- Holds down the long right edge of a thin front cover, so that its gasket seals between the screws, and hides the joint.
- Datum: the corner where the cover's front plane meets the case's side face, at the case's bottom.
- Cover: 0.8 sheet, 749 high; its edge lies 1 in from the side face.
- Behind it is a gasket squeezed to 1 thick, then the case's lip.
- Three M4 screws, 9 in from the side face, at heights 52, 375 and 680, clamp strip and cover together.
- On the side face a mounting angle begins 11.2 behind the cover's front plane.
- It is taken off at every service and handled with bare hands.

The screws stand up to 323 mm apart, and between them a 0.8 mm cover would bow away from its gasket. An angle is far stiffer than a flat bar of the same sheet, so I bend one from 0.8 mm galvanised steel, 750 mm long.

Its face is 18.5 mm wide, which puts the screws near its middle. The other leg runs 10 mm back along the case. It covers the cover's edge and the gasket, laps the case by about 8 mm, and ends 1.2 mm before the mounting angle. It needs that gap: the folds of strip and case can each be 0.2 to 0.3 mm out, and an 11 mm leg, which leaves only 0.2 mm, could then butt on the angle and hold the strip off the cover.

The three holes are 5 mm for M4. They lie across a bend from the case's own holes, so they need the extra play. The cut edges are deburred for bare hands, and powder coat protects them.

The part in FreeCAD (millimetres):

```python
"""Right edge strip; x runs to the right, y to the rear and z up.

The brief's datum lies at x = 0, y = -100, z = -375.
"""

import math

import FreeCAD as App
import Part
from FreeCAD import Vector

HEIGHT, DEPTH = 750, 200  # of the closed case; its depth starts at the cover's front plane
BOTTOM = 35  # the case's bottom, on the scale of MID and PANEL_SCREW_Z
MID = BOTTOM + HEIGHT / 2
T = 0.8
EDGE = 9  # from the case's side face to the screws
FRONT = -DEPTH / 2
STRIP_FACE = 18.5
STRIP_RETURN = 10  # ends 1.2 before the mounting angle, as the folds can be out
PANEL_SCREW_Z = (87, MID, 715)
M4_WIDE = 5


def folded(face, back, t, z):
    """The section of folded sheet: an L with its bend at x = 0, y = FRONT, and the metal outside that corner."""
    centre = Vector(-t, FRONT + t, z)
    diagonal = Vector(math.sqrt(0.5), -math.sqrt(0.5), 0)

    a = Vector(0, FRONT + back, z)
    b = Vector(0, FRONT + t, z)
    c = Vector(-t, FRONT, z)
    d = Vector(-face, FRONT, z)
    e = Vector(-face, FRONT - t, z)
    f = Vector(-t, FRONT - t, z)
    g = Vector(t, FRONT + t, z)
    h = Vector(t, FRONT + back, z)

    edges = [
        Part.LineSegment(a, b).toShape(),
        Part.Arc(b, centre + diagonal * t, c).toShape(),
        Part.LineSegment(c, d).toShape(),
        Part.LineSegment(d, e).toShape(),
        Part.LineSegment(e, f).toShape(),
        Part.Arc(f, centre + diagonal * (2 * t), g).toShape(),
        Part.LineSegment(g, h).toShape(),
        Part.LineSegment(h, a).toShape(),
    ]
    return Part.Face(Part.Wire(edges))


def pierce(shape, places, d, reach=4):
    """Holes through the front face at the given places."""
    for place in places:
        start = place + Vector(0, -reach, 0)
        shape = shape.cut(Part.makeCylinder(d / 2, 2 * reach, start, Vector(0, 1, 0)))
    return shape


strip = folded(STRIP_FACE, STRIP_RETURN, T, -HEIGHT / 2).extrude(Vector(0, 0, HEIGHT))
strip = pierce(strip, [Vector(-EDGE, FRONT, z - MID) for z in PANEL_SCREW_Z], M4_WIDE)

result = strip
Part.show(result)
```
